Each supply core of a brushed motor must be joined to a brass brush guide deep inside the housing, where a soldering iron can't reach.

- The guide's nose is 14.4 mm across. Two parallel slots, 0.9 mm wide, cross its sides; their floors are 11.2 mm apart.
- The part is pushed on by hand along the slots and must stay on under vibration.
- The core, 1.5 mm² stranded, is soldered to the part beforehand. It ends 14 mm to one side of the guide's centre, measured square to the slots.
- Current: 7.5 A lasting, 34 A in peaks.
- The guide runs at about 135 °C.

Make 4,000 a year, without costly tooling.

A flat fork needs no screw and goes on in one push. I cut it from 0.8 mm spring-hard phosphor bronze, which slips into the 0.9 mm slots, conducts well enough and keeps its spring at 135 °C better than brass. At 4,000 a year laser cutting beats a stamping die, and nothing has to be bent.

The legs are 2.3 mm wide. Their pads stand 10.9 mm apart when free, so each is sprung 0.15 mm and presses on its slot's floor with an estimated 10 N. Just past the slot's end each leg steps in another 0.3 mm as a barb, which snaps behind the nose and keeps the fork on.

A 6 mm tag leads from one leg to an eye of 2.7 mm, 14 mm from the centre, where the core ends. Tin on the surface helps the solder.

The part in build123d (millimetres):

```python
"""Lead terminal. A spring fork that snaps into the slots of the guide's nose, with an eye for the core; z = 0 is its middle plane."""

from math import sqrt
from build123d import *

GUIDE_NOSE_D = 14.4
GUIDE_AF = 11.2
TERMINAL_T, TERMINAL_W, TERMINAL_BEND_R, TERMINAL_LEG_L, TERMINAL_RELIEF = 0.8, 2.3, 3, 8, 0.2
TERMINAL_PRESS, TERMINAL_BARB = 0.15, 0.3  # each leg stands this far into its slot's floor when free, and presses with 10 N
TERMINAL_TAG_W, TERMINAL_REACH, TERMINAL_EYE = 6, 14, 2.7


def outline(points, plane=Plane.XY):
    """A polygon; a third number rounds that corner."""
    with BuildSketch() as sketch:
        with BuildLine():
            Polyline([p[:2] for p in points], close=True)
        make_face()
        for x, y, *radius in points:
            if radius:
                fillet(sketch.vertices().sort_by_distance((x, y, 0))[0], radius[0])
    return plane * sketch.sketch


nose, gap, pad = GUIDE_NOSE_D / 2, GUIDE_AF / 2 + TERMINAL_RELIEF, GUIDE_AF / 2 - TERMINAL_PRESS
barb, back = pad - TERMINAL_BARB, gap + TERMINAL_W
slot_end = sqrt(nose**2 - pad**2)
leg = [(-nose - TERMINAL_W, back, TERMINAL_BEND_R + TERMINAL_W), (TERMINAL_LEG_L, back, 0.5), (TERMINAL_LEG_L, gap + 0.5), (slot_end + 1.2, barb), (slot_end + 0.4, barb),
       (slot_end, pad), (slot_end / 2, pad), (slot_end / 2 - 1, gap), (-nose, gap, TERMINAL_BEND_R)]
with BuildPart() as terminal:
    with BuildSketch() as sketch:
        add(outline(leg + [(x, -y, *r) for x, y, *r in reversed(leg)]))
        with Locations((0, -back)):
            Rectangle(TERMINAL_TAG_W, TERMINAL_REACH - back, align=(Align.CENTER, Align.MAX))
        fillet([v for v in sketch.vertices() if abs(v.Y + back) < 0.01 and abs(v.X) < TERMINAL_TAG_W / 2 + 0.01], 0.8)
        with Locations((0, -TERMINAL_REACH)):
            Circle(TERMINAL_TAG_W / 2)
            Circle(TERMINAL_EYE / 2, mode=Mode.SUBTRACT)
    extrude(amount=TERMINAL_T / 2, both=True)

result = terminal.part
```
